Inside the inlet of a barbecue's tube burner, a jet of gas has to draw in air and mix with it. This part shapes that passage. Distances are from the burner's open mouth.

- Burner: stainless tube, 20 mm outside, 0.6 mm wall.
- Jet: 0.8 mm hole on the axis, 9.5 mm inside the mouth, giving 2.5 kW of butane at 30 mbar.
- Air enters through two 12 mm holes in the tube's sides, centred at 15 mm. They must stay clear.
- The flame ports start at 89 mm and have 258 mm² in all.
- It must stay put for the burner's life, without loose screws in the gas path.
- The burner reaches about 350 °C.
- 80,000 a year.

Gas and air need a narrow throat and then a slow widening, with smooth walls. I choose an 11 mm throat, 95 mm² against 258 mm² of ports, 29 mm from the mouth.

The inlet narrows from 16 mm over 7 mm of length. Behind the throat the bore widens to 15.4 mm over 36 mm, about 3.5 degrees a side, so the flow can follow the wall. The part thus lies between 22 and 65 mm, clear of the air holes and the ports.

Such a shape at 80,000 a year suits die-casting, in aluminium A380, which starts to melt well above 350 °C. The die parts at the throat, and every surface tapers away from there.

Outside, it is 18.6 mm at the throat, in the tube's 18.8 mm bore, and thinner toward both ends. The tube is crimped onto both tapers, which locks it each way.

The part in FreeCAD (millimetres):

```python
"""Venturi. Slides into the burner behind its air holes; the tube is then crimped onto both its tapers. Origin: the throat; the gas flows toward -z."""

import FreeCAD as App
import Part
from FreeCAD import Vector

BURNER_D = 20
BURNER_WALL = 0.6
THROAT_D = 11
VENTURI_IN = 7
VENTURI_OUT = 36


def turned(*points):
    """A solid of revolution about z through points (r, z)."""
    outline = [Vector(x, 0, z) for x, z in points]
    profile = Part.Face(Part.makePolygon(outline + outline[:1]))
    return profile.revolve(Vector(0, 0, 0), Vector(0, 0, 1), 360)


r, throat = BURNER_D / 2 - BURNER_WALL - 0.1, THROAT_D / 2

result = turned(
    (r - 1.3, VENTURI_IN),
    (r - 0.3, VENTURI_IN),
    (r, 0),
    (r - 0.6, -VENTURI_OUT),
    (r - 1.6, -VENTURI_OUT),
    (throat, 0),
    (throat + 0.4, 2.5),
)
Part.show(result)
```
